The seal between a fog tub and its lid is still open. 200 a year, plus spares.

Both parts are vacuum formed PP, 3 mm thick, with flat 364 x 214 mm flanges facing each other. Datum: the centre. The opening in each is 314 x 164 mm with 22 mm corner radii. Steel sleeves, 7 mm in diameter, stand at x ±172, y ±45 and hold the flanges exactly 2 mm apart under four thumb screws.

Wet fog of dilute peroxide is on the inside, at barely 1 mbar. The lid comes off for cleaning, by hand, and the seal must spring back. Formed flanges are never quite flat, and they bow if they are pressed hard between the screws.

With so little pressure, the flanges' unevenness matters more than the fog. Soft closed-cell EPDM foam follows it, doesn't soak up liquid and recovers when the lid comes off. At 3 mm thick it is squeezed by a third in the 2 mm gap.

The frame is only 6 mm wide, because every extra millimetre adds force that bows the flanges on the long sides, where there are no screws. It lies next to the opening, close to the lid's upright wall, where the flange is stiffest. Its inner edge is 318 x 168 mm, 2 mm back from the opening, so it bears on flat plastic all round and doesn't hang in the fog.

At each sleeve the frame grows an ear, 18 mm wide with rounded corners, with a 7.5 mm hole. The four sleeves thus place the gasket while the lid goes on. A steel-rule die cuts outline, window and holes in one stroke.

The model, in OpenSCAD:

```openscad
// Lid gasket.

$fn = 96;

TUB = [320, 170, 90];
LID_SCREWS = [for (x = [-172, 172], y = [-45, 45]) [x, y]];
LID_FOAM = 3;
LID_SEAL_W = 6;
LIMITER_HOLE = 7.5;

ear = 9;          // half the width of an ear, and its reach past the screw
ear_r = 6;        // outer corners of an ear
ear_root_r = 3;   // inner corners where an ear meets the frame
window_r = 24;
eps = 1;

module rounded_rectangle(w, h, r) {
    offset(r = r)
        square([w - 2 * r, h - 2 * r], center = true);
}

module holes(places, d) {
    for (p = places)
        translate(p)
            circle(d = d);
}

// A narrow frame under the lid's wall, with an ear round each limiter.
module plan() {
    ear_x = LID_SCREWS[3][0];
    ear_y = LID_SCREWS[3][1];

    offset(r = -ear_root_r) offset(delta = ear_root_r)
        union() {
            rounded_rectangle(TUB[0] - 2 + 2 * LID_SEAL_W,
                              TUB[1] - 2 + 2 * LID_SEAL_W,
                              window_r + LID_SEAL_W);
            for (y = [-ear_y, ear_y])
                translate([0, y])
                    rounded_rectangle(2 * (ear_x + ear), 2 * ear, ear_r);
        }
}

module gasket() {
    difference() {
        linear_extrude(LID_FOAM)
            plan();
        translate([0, 0, -eps])
            linear_extrude(LID_FOAM + 2 * eps) {
                rounded_rectangle(TUB[0] - 2, TUB[1] - 2, window_r);
                holes(LID_SCREWS, LIMITER_HOLE);
            }
    }
}

gasket();
```
